Design the line that brings cooling water, at 4 bar and 0.2 l/min, through a 12.7 thick vacuum flange to a sensor. Measured from the flange's axis, its reamed seat (4.82 bore, 6.2 long) is at x = -5.08, y = -10.16; the return line mirrors it at x = +5.08. About 90 inside the vacuum face each line ends in a gland, 10.4 long, with a nut 12.8 across corners, and both seated nuts must pass a 34.9 port bore. Outside, 127 from the air face, each ends in a 3/16 inch two-ferrule fitting whose nut is 14.7 across corners and needs a spanner. BNC plugs 14.5 across stand at x = ±11.43, y = 0 on the air side. Yearly need: 400.

At a pitch of 10.16 neither pair of nuts fits side by side, so the tube has to lean away from its twin on both sides of the flange.

- **Vacuum side:** a 2.75 degree bend, headed outward and 47 degrees up. The outward part sets the nuts about 16.4 apart. The upward part keeps them in the port: without it their corners would reach about 19.5 from the axis, against 17.45 allowed. With it they sweep about 34.2 across.
- **Air side:** a 2.4 degree bend, outward and 40 degrees down, puts the seated nuts 17.5 apart, with 2.8 between corners. The tube passes the BNC plug with about 2.5 to spare.

Both bends are centred 4 outside the flange faces and have a radius of 100, gentle enough to slip through the seat. The stock is seamless 304L, 4.76 by 0.7, the size the ferrules grip. One unbroken length leaves no water joint in the wall.

The model, in build123d:

```python
"""Supply tube. The origin is on its seat's axis (x = -5.08, y = -10.16 from the flange's) at the vacuum face, z toward the air side."""

from build123d import *

FLANGE_T = 12.7
SIDES = (-1, 1)
TUBE_D, TUBE_WALL = 4.76, 0.7  # the nearest stock wall to 0.028 inch
VACUUM_REACH = 90.5
WATER_REACH = 127
SET_FROM_FACE, SET_R = 4, 100  # the radius lets a set pass the reamed seat
VACUUM_SET, VACUUM_RISE = 2.75, 47  # a water tube's set, and its heading: degrees up (+y) from straight outward
OUTER_SET, OUTER_RISE = 2.4, -40  # the same on the air side; both tubes alike


def vacuum_end(side):
    """A water tube's vacuum end, z pointing out of it."""
    return Pos(Z=-SET_FROM_FACE) * Rot(Z=side * VACUUM_RISE) * Rot(Y=180 - side * VACUUM_SET) * Pos(Z=VACUUM_REACH - SET_FROM_FACE)


def outer_end(side):
    """A water tube's air-side end, z pointing out of it."""
    return Pos(Z=FLANGE_T + SET_FROM_FACE) * Rot(Z=side * OUTER_RISE) * Rot(Y=side * OUTER_SET) * Pos(Z=WATER_REACH - SET_FROM_FACE)


def water_path(side):
    return [vacuum_end(side).position, Vector(0, 0, -SET_FROM_FACE), Vector(0, 0, FLANGE_T + SET_FROM_FACE), outer_end(side).position]


path = water_path(SIDES[0])

with BuildPart() as tube:
    with BuildLine():
        FilletPolyline(*path, radius=SET_R)
    with BuildSketch(Plane(path[0], z_dir=path[1] - path[0])):
        Circle(TUBE_D / 2)
        Circle(TUBE_D / 2 - TUBE_WALL, mode=Mode.SUBTRACT)
    sweep()

result = tube.part
```
